A bent sheet covers the cables at the rear of the robot's column. On the left, a gap stays open between that sheet's edge and the column's side. Close it, and hold the sheet to the column there.

Seen from the left, take the sheet's first bend as datum, with measures forward and up. From there the sheet's edge rises for 222 mm, leaning forward by 10 degrees, and then folds over toward the column. The column offers two round pads with M6 threads, at 105 forward and 160 up, and at 130 forward and 50 up. They lie flush with the sheet's edge. A 66 mm conduit leaves underneath, with its centre 50 mm below the datum.

It carries only the cover's weight. It may be joined to the cover for good. We need 400 a year, painted like the column.

Edge and pads lie in one plane, so a flat piece without bends is enough. It is laser-cut from 2 mm S235, tumbled, welded to the cover's edge and painted with it.

The rear side follows the cover's lean of 10 degrees, so the two meet along a straight weld. The bottom edge runs level with the datum, which leaves 17 mm above the conduit. From there the flap reaches 164 mm forward and 224 mm up. It so takes in both pads, with some 30 mm of sheet beyond each screw.

The front is a large curve of 92 mm radius that runs into a top of 26 mm radius. The lower corners have 6 mm, so no sharp corner faces the cables or a hand. Two holes of 6.6 mm take the M6 screws.

The part in build123d (millimetres):

```python
"""Cover flap. x points forward, y up and z toward the column; the datum, the bent sheet's first bend, lies at x = -450, y = 400."""

import math
from functools import cache
from typing import NamedTuple
from build123d import *

class Cut(NamedTuple):
    """Machined features of one size. They open toward `way` at `level`; `at` holds their other two coordinates."""
    kind: str  # drill, tap, ream, spot (flat bottom), bore, or pocket (`at` is then its outline)
    d: float
    depth: float
    way: str
    level: float
    at: list = [(0, 0)]
    fine: float = 0  # a tap's pitch, if not the coarse one
    frame: Location = Location()  # for a hole that lies askew
    sealed: bool = False  # a bore whose mouth leads a seal in
    chip_room: float = 3  # pitches of drilled hole under a tap

    @property
    def pitch(self):
        return self.fine or PITCH[self.d]

    @property
    def mouths(self):
        return [self.frame * on(self.way, self.level, p) for p in self.at]


class Stop(NamedTuple):
    """A lug that swings about z between two buffers, each on a cast lug of the other link."""
    r: float
    half: float  # of the moving lug's width
    ends: tuple  # where its middle stands as it meets them
    level: float
    buffer: tuple  # diameter, height, stud


def polar(r, angle, centre=(0, 0)):
    return centre[0] + r * math.cos(math.radians(angle)), centre[1] + r * math.sin(math.radians(angle))


def ring(circle, count, centre=(0, 0), start=0):
    return [polar(circle / 2, start + k * 360 / count, centre) for k in range(count)]


def corners(u, v, centre=(0, 0)):
    return [(centre[0] + i * u, centre[1] + j * v) for i, j in ((1, -1), (1, 1), (-1, 1), (-1, -1))]


def oblong(width, height, r, centre=(0, 0)):
    """A rounded rectangle. Outlines are circles (u, v, r) that a band runs round, anticlockwise; a negative r is hollow."""
    return [(*p, r) for p in corners(width / 2 - r, height / 2 - r, centre)]


def grown(outline, by):
    return [(u, v, r + by) for u, v, r in outline]


MOUNT_Z = 170
FOREARM_DROP = 55
RANGE = {"A1": (-185, 185), "A2": (-56, 90), "A3": (-209, 65), "A4": (-350, 350), "A5": (-125, 125), "A6": (-350, 350)}
GAUGE_R = {"A1": 373, "A2": 234, "A3": 213, "A4": 113, "A5": 110, "A6": 91}
STOP_ANGLE = {"A1": 150, "A2": 229, "A3": 270}
DRAG = 16.5
HAND_NECK = 82  # radius of the swivel housing's neck, which meets the A5 buffers
STOP = {
    "A1": Stop(320, 30, (STOP_ANGLE["A1"] - DRAG, STOP_ANGLE["A1"] + DRAG), 225, (40, 30, 10)),
    "A2": Stop(GAUGE_R["A2"], 30, (STOP_ANGLE["A2"] - RANGE["A2"][1] - 1, STOP_ANGLE["A2"] - RANGE["A2"][0] + 1), 62, (50, 30, 12)),
    "A3": Stop(GAUGE_R["A3"], 28, (STOP_ANGLE["A3"] + RANGE["A3"][0] - 1, STOP_ANGLE["A3"] + RANGE["A3"][1] + 1), 157, (50, 30, 12)),
    "A5": Stop(110, HAND_NECK, (RANGE["A5"][0] - 1, RANGE["A5"][1] + 1), 0, (40, 20, 10)),
}
PITCH = {3: 0.5, 4: 0.7, 5: 0.8, 6: 1, 8: 1.25, 10: 1.5, 12: 1.75, 16: 2, 20: 2.5, 24: 3}
CLEAR = {3: 3.4, 4: 4.5, 5: 5.5, 6: 6.6, 8: 9, 10: 11, 12: 13.5, 16: 17.5, 20: 22, 24: 26}
HEAD = {3: 5.5, 4: 7, 5: 8.5, 6: 10, 8: 13, 10: 16, 12: 18, 16: 24, 20: 30}  # ISO 4762
BEARER = (120, 140, 5)
CAP_SHEET = 3
BED = oblong(960, 960, 120)
BED_THICK = MOUNT_Z - BEARER[1]
BED_WINDOW = 500
BALLAST_CAP = (340, 85, 150)  # chord, rise, width
FLOOR_COVER = [(0, 0, 228), (-244, 110, -30), (-355, 70, 10), (-355, -70, 10), (-244, -110, -30)]
FLOOR_SHEET = 2
FLOOR_SCREWS = ring(430, 6, start=30) + [(-345, y) for y in (-67, 67)]
BASE_REAR = -500
BOX = (360, 192, 180, 6)  # connector box: width, height, length, wall
BOX_Z = 100  # nothing of the arm reaches below its sole
BOX_SCREWS = corners(168, 84, (0, BOX_Z))
PANEL_SHEET = 5
LID_SHEET = 3
PANEL_PORTS = {"Media socket": [(0, 100)], "Water coupling": [(30, 35), (-30, 35)], "Air coupling": [(-95, 40)], "Signal socket": [(120, 40), (85, 150)]}
PORT_THREAD = 16
SPARE_SOCKET, SPARE_WINDOW = (138, 118), (22, 73)  # a size 16A housing under its cover
EARTH_AT = (-140, 150)
RDC = (150, 160, 111, 5)  # resolver box
RDC_AT = (-585, 96)
RDC_SCREWS = corners(66, 65, RDC_AT)
SWITCH_BRACKET = (200, 45, 62, 4)  # width, foot, upright, sheet
SWITCH_NOSE = (18, 50)  # it ends 4 short of the targets on the cam ring
SWITCH_DROP = 27  # from the bracket's top to the sensor's middle
SWITCH_SCREWS = (-30, 30)
SWITCH_FEET = [(-535, y) for y in (-80, 80)]
POCKET_Z = 512
STRAP = (50, 20, 14.5)
LEFT_BOLTS, RIGHT_BOLTS = (410, 600), (405, 440)
COVER_SHEET = 2
COVER_BOTTOM = 275
COVER_WIDTH = 318
COVER_LEGS = ([125, 222, 38], [10, 65], 25)  # legs, bends, radius
COVER_SCREWS = [(-28, 292)]
FLAP_Y = 270
FLAP_SCREWS = [(-345, 560), (-320, 450)]
FLAP = [(-443, 406, 6), (-292, 406, 6), (-385, 520, 92), (-388, 598, 26)]
STOP_RING = (520, 590, 20, 385)  # its seat on the column, outside, thickness, reach of its arm
CLAMP_SCREWS = ring(64, 2)
HOOD = (310, 340, 100, 30)  # width, height, flat on top, slope beside it
HOOD_SEAM = (55, 70)  # the shells lap between these heights
HOOD_X = (-266, 270)
HOOD_SHEET = 1.5
HOOD_BEND = 12
HOOD_SCREWS = corners(95, 95)
SPIDER_THICK = 8
A4_LINE = (0, -FOREARM_DROP)
BRIDGE_SCREWS = [(0, -48), (0, 48)]
BRIDGE_KEEPER = ([(0, 0, 39.5), (*BRIDGE_SCREWS[1], 9), (0, 0, 39.5), (*BRIDGE_SCREWS[0], 9)], 66, 3)  # shuts that bearing's outer ring in: outline, bore, sheet
WINDOW_COVER, WINDOW_SHEET = (72, 136, 8), 3
WINDOW_SCREWS = (20, 62)
ARM_PAD_HOLES = corners(70, 35, (-60, 0))
SIDE_PAD_Y = 132
SIDE_PADS = [(170, 20), (330, -10), (170, -130), (330, -110)]
MOTOR_PLATE = oblong(184, 524, 24, A4_LINE)
MOTOR_PLATE_THICK = 20
APEX_X = -229  # where the bevel gears' axes meet
KEEPER = (45, 72, 3)  # the ring that holds a locating bearing in its seat
KEEPER_SCREWS = ring(62, 3)
ROLLER_AT = (-150, 26.5)  # here it draws a belt of 700 tight
belt_room = lambda front, middle, rear: [(0, 0, front), (ROLLER_AT[0], 30, middle), (APEX_X, 0, rear), (ROLLER_AT[0], -30, middle)]
WRIST_COVER = belt_room(86, 44, 53)
WRIST_COVER_THICK = 8
A5_GAUGE = (-GAUGE_R["A5"], 0)
GAUGE_HOLDER = (28, 72, 8)
TOP_BRACKET = [(-143, -40, 12), (130, -72, -20), (190, -105, 12), (245, -60, 12), (335, 190, 12), (-175, 268, 12), (-205, 245, -15), (-290, 170, 58), (-175, 105, -20)]
TOP_WINDOW = [(-80, 70, 18), (30, 34, -18), (80, 18, 18), (195, 18, 18), (240, 135, 18), (-80, 185, 18)]
TOP_THICK = 8
HOSE_END = (-290, 170)
GLAND = 75  # M75 x 1.5
SIDE_SHEET = 6
SIDE_SHELF_Z = -195
SIDE_TOP = 135
SHELF_DEPTH = 112
SHELF_CLAMP = (-10, 215)
VALVE_AT = (215, 85)
VALVE_SCREWS = [(VALVE_AT[0] + u, VALVE_AT[1]) for u in (-80, 80)]
MANIFOLD_AT = (270, -150)
MANIFOLD_SCREWS = [(MANIFOLD_AT[0] + u, MANIFOLD_AT[1]) for u in (-28, 28)]
STRUTS = corners(40, 69)
TRIANGLE = [(0, 630), (-480, -270), (480, -270)]
OUTER_RAIL = [(-480, -590), (480, -590)]
RAIL_WIDTH = 56
RAIL_THICK = (12, 8)
MARKERS_A_RAIL = 10
MARKER = (24, 18)  # barrel, neck
RAILS = [(TRIANGLE[k - 1], TRIANGLE[k]) for k in range(3)] + [OUTER_RAIL]
along_rail = lambda rail, k: tuple(a + (b - a) * k / (MARKERS_A_RAIL + 1) for a, b in zip(*rail))
MARKERS = [[along_rail(rail, k + 1) for k in range(MARKERS_A_RAIL)] for rail in RAILS]
POSTS = [[along_rail(rail, k) for k in (first, MARKERS_A_RAIL + 1 - first)] for rail, first in zip(RAILS, (3.6, 3.6, 3.7, 3.7))]  # three stand in line under each stay
CROSS_BARS = [(0, y) for x, y in STRUTS if x > 0]
WAY = {s + n: Vector(*(float(s + "1") * (n == m) for m in "XYZ")) for s in "+-" for n in "XYZ"}


def point(way, level, at=(0, 0)):
    """The point at `level` along an axis whose other two coordinates are `at`."""
    xyz = list(at[:2])
    xyz.insert("XYZ".index(way[-1]), level)
    return Vector(*xyz)


def on(way, level, at=(0, 0), turn=0):
    """A place whose z points along `way`."""
    return Plane(point(way, level, at), x_dir=(0, 1, 0) if way[1] == "X" else (1, 0, 0), z_dir=WAY[way]).location * Rot(0, 0, turn)


def band(outline, axis="Z", level=0):
    """The face inside an outline of circles, square to an axis."""
    return Face(Wire(band_edges(outline, axis, level)))


def band_edges(outline, axis="Z", level=0):
    circles = [(*c, 0)[:3] for c in outline]
    normals = [math.degrees(math.atan2(b[1] - a[1], b[0] - a[0]) - math.acos((a[2] - b[2]) / math.dist(a[:2], b[:2]))) for a, b in zip(circles, circles[1:] + circles[:1])]
    touch = lambda c, angle: point(axis, level, polar(c[2], angle, c))
    edges = []
    for k, c in enumerate(circles):
        before, after = normals[k - 1], normals[k]
        sweep = (after - before) % 360 if c[2] > 0 else -((before - after) % 360)
        if c[2]:
            edges.append(Edge.make_three_point_arc(touch(c, before), touch(c, before + sweep / 2), touch(c, after)))
        edges.append(Edge.make_line(touch(c, after), touch(circles[(k + 1) % len(circles)], after)))
    return edges


def allowance(angle, radius, thickness):
    """Flat length of a bend, and its k factor."""
    k = 0.38 if radius <= thickness else 0.43 if radius <= 3 * thickness else 0.5
    return math.radians(abs(angle)) * (radius + k * thickness), k


def unfold(legs, angles, radius, thickness):
    """Flat length and bends of a section whose legs are taken to sharp corners on the blank's underside."""
    x, bends = legs[0], []
    for angle, leg in zip(angles, legs[1:]):
        back = (radius + thickness * (angle > 0)) * math.tan(math.radians(abs(angle)) / 2)
        length, _ = allowance(angle, radius, thickness)
        bends.append((x - back + length / 2, angle, radius))
        x += length + leg - 2 * back
    return x, bends


class Sheet(NamedTuple):
    flat: Face
    thickness: float
    bends: list = []


def fold(flat, thickness, bends):
    """Folds a flat blank about lines along y. Bends are (x, angle, radius), x rising; a positive angle folds up."""
    blank = Solid.extrude(flat, (0, 0, thickness))
    between = lambda a, b: (blank & Solid.make_box(b - a, 4000, thickness + 2, Plane((a, -2000, -1)))).solids()
    place, start, parts = Location(), -2000, []
    for x, angle, radius in bends:
        length, _ = allowance(angle, radius, thickness)
        leg = between(start, x - length / 2)[0]
        centre = Vector(x - length / 2, 0, thickness + radius if angle > 0 else -radius)
        parts += [place * leg, place * Solid.revolve(leg.faces().sort_by(Axis.X)[-1], abs(angle), Axis(centre, (0, -angle, 0)))]
        place, start = place * Pos(centre) * Rot(0, -angle, 0) * Pos(-centre) * Pos(-length, 0, 0), x + length / 2
    add(parts + [place * leg for leg in between(start, 2000)])


def blank(outline, *holes, windows=()):
    """A flat blank with round holes (diameter, places) and windows."""
    inner = [Wire.make_circle(d / 2, Plane((*p, 0))) for d, places in holes for p in places]
    return Face(band(outline).outer_wire(), inner + [band(w).outer_wire() for w in windows])


def hood_outline(inset=0):
    """The counterbalance hood's eight-sided section."""
    width, height, top, slope = HOOD
    r, a = HOOD_BEND + HOOD_SHEET, math.radians(slope)
    ridge = (top / 2 - (r + inset) * math.tan(a / 2), height / 2 - r - inset)
    eave = (width / 2 - r - inset, ridge[1] - (width / 2 - r - inset - ridge[0]) * math.tan(a))
    half = [eave, ridge, (-ridge[0], ridge[1]), (-eave[0], eave[1])]
    return [(s * u, s * v, r) for s in (1, -1) for u, v in half]


def centred(places, centre):
    return [(u - centre[0], v - centre[1]) for u, v in places]


on_panel = lambda places: [(y, BOX_Z - z) for y, z in places]


def side_bracket():
    """It carries the valves, and a conduit clamp under its shelf. The blank's x points down, its y to the rear."""
    length, bends = unfold([SIDE_TOP - SIDE_SHELF_Z, SHELF_DEPTH], [90], 6, SIDE_SHEET)
    flat = lambda places: [(SIDE_TOP - z, -x) for x, z in places]
    outline = [(10, -305, 10), (115, -345, 10), (300, -345, 10), (318, -56, -8), (length - 10, -38, 10), (length - 10, 110, 10), (272, 110, 10), (252, -110, -10), (10, -130, 10)]
    clamp = [(length - SHELF_DEPTH + SHELF_CLAMP[1] - SIDE_PAD_Y, -SHELF_CLAMP[0] - u) for u, _ in CLAMP_SCREWS]
    taps = [Cut("tap", 6, SIDE_SHEET, "+Z", SIDE_SHEET, flat(VALVE_SCREWS + MANIFOLD_SCREWS))]
    return Sheet(blank(outline, (CLEAR[8], flat(SIDE_PADS) + clamp)), SIDE_SHEET, bends), taps


def strip(width, legs, angles, radius, thickness, holes=lambda length: ()):
    length, bends = unfold(legs, angles, radius, thickness)
    return Sheet(blank(corners(length / 2, width / 2, (length / 2, width / 2)), *holes(length)), thickness, bends)


def hood_shell(lap, edge, holes=lambda length: ()):
    """Half of the hood, `lap` larger all round, with sides that end `edge` beyond the middle."""
    width, height, top, slope = HOOD
    top += 2 * lap * math.tan(math.radians(slope / 2))
    roof = (width / 2 + lap - top / 2) / math.cos(math.radians(slope))
    side = height / 2 + lap - roof * math.sin(math.radians(slope)) + edge
    return strip(HOOD_X[1] - HOOD_X[0], [side, roof, top, roof, side], [90 - slope, slope, slope, 90 - slope], HOOD_BEND + lap, HOOD_SHEET, holes)


def ballast_cap():
    chord, rise, _ = BALLAST_CAP
    a, b, c, d = (-chord / 2, 0), (chord / 2, 0), (chord / 2, 8), (-chord / 2, 8)
    return Face(Wire([Edge.make_line(a, b), Edge.make_line(b, c), Edge.make_three_point_arc(c, (0, rise), d), Edge.make_line(d, a)]))


def stop_ring():
    """It turns in grease on the column's hub, with its arm along x."""
    seat, outside, _, reach = STOP_RING
    half = STOP["A1"].half
    arm = [(outside / 2 + 3, -half - 4, -4), (reach - 6, 6 - half, 6)]
    return blank([(0, 0, outside / 2), *arm, *((u, -v, r) for u, v, r in arm[::-1])], (seat + 0.6, [(0, 0)]))


def marker_frame(tongue):
    """The triangle of rails; the rear one has a tongue that lies on the cross bars."""
    (_, top), _, (half, low) = TRIANGLE
    lean, inset = math.atan2(half, top - low), RAIL_WIDTH / 2 + 8
    corner = half - inset / math.tan(math.pi / 4 - lean / 2)
    middle = [(-83, low + inset, 8), (0, 45, -75), (83, low + inset, 8)] if tongue else []
    window = [(0, top - inset / math.sin(lean), 8), (-corner, low + inset, 8), *middle, (corner, low + inset, 8)]
    return blank([(*p, RAIL_WIDTH / 2) for p in TRIANGLE], (MARKER[1] + 0.3, sum(MARKERS[:3], [])), (CLEAR[8], TRIANGLE + sum(POSTS[:3], []) + CROSS_BARS * tongue), (HEAD[8] + 3, STRUTS * tongue), windows=[window])


MARKER_RAIL = blank([(*p, RAIL_WIDTH / 2) for p in OUTER_RAIL], (MARKER[1] + 0.3, MARKERS[3]), (CLEAR[8], OUTER_RAIL + POSTS[3]))
SPIDER = [c for k, p in enumerate(HOOD_SCREWS) for c in ((*p, 16), (*polar(105, 90 * k), -45))]
SHEETS = {
    "Bed plate": Sheet(blank(BED, (BED_WINDOW, [(0, 0)])), BED_THICK),
    "Slope cap": Sheet(blank(oblong(118, 170, 8)), CAP_SHEET),
    "Mitre cap": Sheet(blank(oblong(160, 98, 8)), CAP_SHEET),
    "Ballast cap": Sheet(ballast_cap(), BALLAST_CAP[2]),
    "Connector panel": Sheet(blank(oblong(*BOX[:2], 5), (CLEAR[8], on_panel(BOX_SCREWS + [EARTH_AT])), (PORT_THREAD + 0.5, on_panel(sum(PANEL_PORTS.values(), []))), windows=[oblong(*SPARE_WINDOW, 3, *on_panel([SPARE_SOCKET]))]), PANEL_SHEET),
    "Resolver box lid": Sheet(blank(oblong(*RDC[:2], 6), (CLEAR[5], centred(RDC_SCREWS, RDC_AT))), LID_SHEET),
    "Switch bracket": strip(SWITCH_BRACKET[0], SWITCH_BRACKET[1:3], [90], 5, SWITCH_BRACKET[3], lambda length: [(CLEAR[6], [(x - BASE_REAR + SWITCH_BRACKET[1], y + SWITCH_BRACKET[0] / 2) for x, y in SWITCH_FEET] + [(length - SWITCH_DROP, SWITCH_BRACKET[0] / 2 + y) for y in SWITCH_SCREWS]), (SWITCH_NOSE[0] + 2, [(length - SWITCH_DROP, SWITCH_BRACKET[0] / 2)])]),
    "Cable cover": strip(COVER_WIDTH, *COVER_LEGS, COVER_SHEET, lambda length: [(CLEAR[6], [(z - COVER_BOTTOM, FLAP_Y - y) for y, z in COVER_SCREWS])]),
    "Cover flap": Sheet(blank(FLAP, (CLEAR[6], FLAP_SCREWS)), COVER_SHEET),

    "Long strap": Sheet(blank([(0, z, STRAP[0] / 2) for z in LEFT_BOLTS], (STRAP[2], [(0, z) for z in LEFT_BOLTS])), STRAP[1]),
    "Short strap": Sheet(blank([(0, z, STRAP[0] / 2) for z in (RIGHT_BOLTS[0], POCKET_Z + 15)], (STRAP[2], [(0, z) for z in RIGHT_BOLTS])), STRAP[1]),
    "Lower hood shell": hood_shell(0, HOOD_SEAM[1], lambda length: [(58, [(x, -HOOD_X[0]) for x in (HOOD_SEAM[1], length - HOOD_SEAM[1])])]),
    "Upper hood shell": hood_shell(HOOD_SHEET, -HOOD_SEAM[0]),
    "Hood end": Sheet(blank(grown(hood_outline(), HOOD_SHEET), (CLEAR[8], HOOD_SCREWS)), CAP_SHEET),
    "Cylinder cap": Sheet(blank(SPIDER, (CLEAR[8], HOOD_SCREWS)), SPIDER_THICK),
    "Stop ring": Sheet(stop_ring(), STOP_RING[2]),
    "Motor plate": Sheet(blank(MOTOR_PLATE), MOTOR_PLATE_THICK),
    "A5 belt cover": Sheet(blank(WRIST_COVER), WRIST_COVER_THICK),
    "A6 belt cover": Sheet(blank(WRIST_COVER), WRIST_COVER_THICK),
    "Gauge holder": Sheet(blank(oblong(*GAUGE_HOLDER[:2], 5, A5_GAUGE)), GAUGE_HOLDER[2]),
    "Bearing keeper": Sheet(Face(Wire.make_circle(KEEPER[1] / 2), blank(corners(50, 50), (KEEPER[0], [(0, 0)]), (CLEAR[4], KEEPER_SCREWS)).inner_wires()), KEEPER[2]),
    "Top bracket": Sheet(blank(TOP_BRACKET, (CLEAR[10], ARM_PAD_HOLES), (GLAND + 0.5, [HOSE_END]), windows=[TOP_WINDOW]), TOP_THICK),
    "Bridge keeper": Sheet(blank(BRIDGE_KEEPER[0], (BRIDGE_KEEPER[1], [(0, 0)]), (CLEAR[6], BRIDGE_SCREWS)), BRIDGE_KEEPER[2]),
    "Window cover": Sheet(blank(oblong(*WINDOW_COVER), (CLEAR[4], corners(*WINDOW_SCREWS))), WINDOW_SHEET),
    "Floor cover": Sheet(blank(FLOOR_COVER, (CLEAR[4], FLOOR_SCREWS)), FLOOR_SHEET),
    "Valve bracket": side_bracket()[0],
    "Rear marker frame": Sheet(marker_frame(True), RAIL_THICK[0]),
    "Front marker frame": Sheet(marker_frame(False), RAIL_THICK[1]),
    "Rear marker rail": Sheet(MARKER_RAIL, RAIL_THICK[0]),
    "Front marker rail": Sheet(MARKER_RAIL, RAIL_THICK[1]),
}


@cache
def make_cover_flap():
    with BuildPart() as flap:
        fold(*SHEETS["Cover flap"])
    return flap.part


result = make_cover_flap()
```
